A robot arm's upper link ends in a fork, and each side of the fork needs a cover. The same cover should fit both sides: 200 a year.

Put the datum on the knee axis, in the plane where the cover's rim lies, with the elbow axis 136.5 mm along x and z outward. The elbow turns 1 mm behind that plane, so nothing may reach below it. On one side the cover hides a link plate with round ends of 48 mm radius on both axes, up to z = 18, and a pad 92 across on the knee, up to z = 21. In the pad's face are four M4 threads at x and y = -27.9 and 27.9, and a belt drive reaches z = 44. On the other side four posts end at z = 21 with the same threads, and a cable coil stays within 42 mm of the elbow axis and below z = 38.

The cover is wiped daily, gets coffee splashes, and may touch a person.

One shape for both sides has to be symmetrical about the knee-elbow line. That gives a round-ended shell, 110 wide and 246.5 long. At 200 a year I expect a simple two-plate aluminium mould to pay, so it is moulded in ABS and painted.

The mould asks for a nearly even wall, 2.5 mm on the shell and 2 mm round the screw wells, and 1 degree of draft on sides and wells. The height is 49 mm, which leaves 2.5 mm over the belt drive. The outer edge is rounded to 22 mm, for people and for wiping.

Four wells lead down to the threads at z = 21. Each is 9 mm wide at its mouth for the M4 head and has a 3 mm floor, so the screws clamp plastic against metal and the rim hangs free of the elbow. The wells' roots are rounded to 1.25 mm inside, where they would otherwise crack. An open well is up to 21 mm deep over the screw head: coffee gets in, and no cloth reaches it. So each is shut with a plug of soft silicone cord, 9.5 mm thick and 8 mm long, without a head and pressed in flush once the screw is tight. A wood screw turned into the plug draws it out again. The two wells away from the elbow open on the rounded edge, 3 mm lower on their outer side, so their plugs are cut to that slope; a flat head would gape there.

The part in build123d (millimetres):

```python
"""Arm cover. One on each side of the fork; the knee is at the origin, the elbow along +x, the rim at z = 0."""

from math import cos, hypot, radians, sin
from build123d import *

UPPER_ARM = 250
KNEE, LINK_R, LINK_X, FORK_X = (65, 130), 55, 91, 42  # the upper arm bows backward through KNEE
KNEE_PCD = 79
J3_BELT = hypot(KNEE[0], UPPER_ARM - KNEE[1])
PAD_X = 63
THIN_SHELL = 2.5
DRAFT = 1
CLEAR = {2: 2.4, 2.5: 2.9, 3: 3.4, 4: 4.5, 5: 5.5, 6: 6.6, 8: 9}
HEAD = {2: 3.8, 2.5: 4.5, 3: 5.5, 4: 7, 5: 8.5, 6: 10, 8: 13}
CUT = Mode.SUBTRACT
WAY = {"x": Vector(1, 0, 0), "y": Vector(0, 1, 0), "z": Vector(0, 0, 1)}
O = (0, 0)


def plane(axis, at):
    return {"x": Plane.YZ.offset(at), "y": Plane.XZ.offset(-at), "z": Plane.XY.offset(at)}[axis]


def polar(r, angle, centre=O):
    return centre[0] + r * cos(radians(angle)), centre[1] + r * sin(radians(angle))


def ring(pcd, count, start=0, centre=O):
    return [polar(pcd / 2, start + 360 * k / count, centre) for k in range(count)]


def discs(d, points=(O,)):
    with BuildSketch() as s:
        with Locations(*points):
            Circle(d / 2)
    return s.sketch


def slots(d, travel, points, angle=0):
    with BuildSketch() as s:
        with Locations(*points):
            SlotCenterToCenter(travel, d, rotation=angle)
    return s.sketch


def slab(axis, sketch, a, b, mode=Mode.ADD):
    """Extrudes a sketch from a to b along the axis."""
    return extrude(plane(axis, min(a, b)) * sketch, amount=abs(b - a), dir=WAY[axis], mode=mode)


def rod(axis, d, a, b, points=(O,), mode=Mode.ADD):
    return slab(axis, discs(d, points), a, b, mode)


def holes(axis, d, a, b, points=(O,)):
    return rod(axis, d, a, b, points, CUT)


def drafted(d, a, b, points=(O,), mode=Mode.ADD):
    """A moulded pillar that is d across at z = a, and narrows toward b."""
    return extrude(plane("z", a) * discs(d, points), amount=abs(b - a), dir=(0, 0, b - a), taper=DRAFT, mode=mode)


COVER_H, COVER_SEAT, COVER_SCREWS = LINK_X - FORK_X, PAD_X - FORK_X, ring(KNEE_PCD, 4, 45)


def cover_plan(inset):
    return slots(2 * (LINK_R - inset), J3_BELT, [(J3_BELT / 2, 0)])


def cover_body(wall=0):
    with BuildPart() as p:
        extrude(cover_plan(wall), amount=COVER_H - wall, taper=DRAFT)
        fillet(p.faces().sort_by(Axis.Z)[-1].edges(), 22 - wall)
    return p.part


def cover_shell():
    with BuildPart() as room:
        add(cover_body(THIN_SHELL))
        drafted(HEAD[4] + 6, COVER_H, COVER_SEAT, COVER_SCREWS, CUT)
        fillet([e for e in room.edges(Select.NEW) if e.bounding_box().min.Z > COVER_SEAT + 1], THIN_SHELL / 2)  # roots of the screw wells
    with BuildPart() as p:
        add(cover_body())
        add(room.part, mode=CUT)
    return p.part


with BuildPart() as p:
    add(cover_shell())
    drafted(HEAD[4] + 2, COVER_H, COVER_SEAT + 3, COVER_SCREWS, CUT)  # a silicone plug shuts each well over its screw
    holes("z", CLEAR[4], COVER_SEAT, COVER_H, COVER_SCREWS)

result = p.part
```
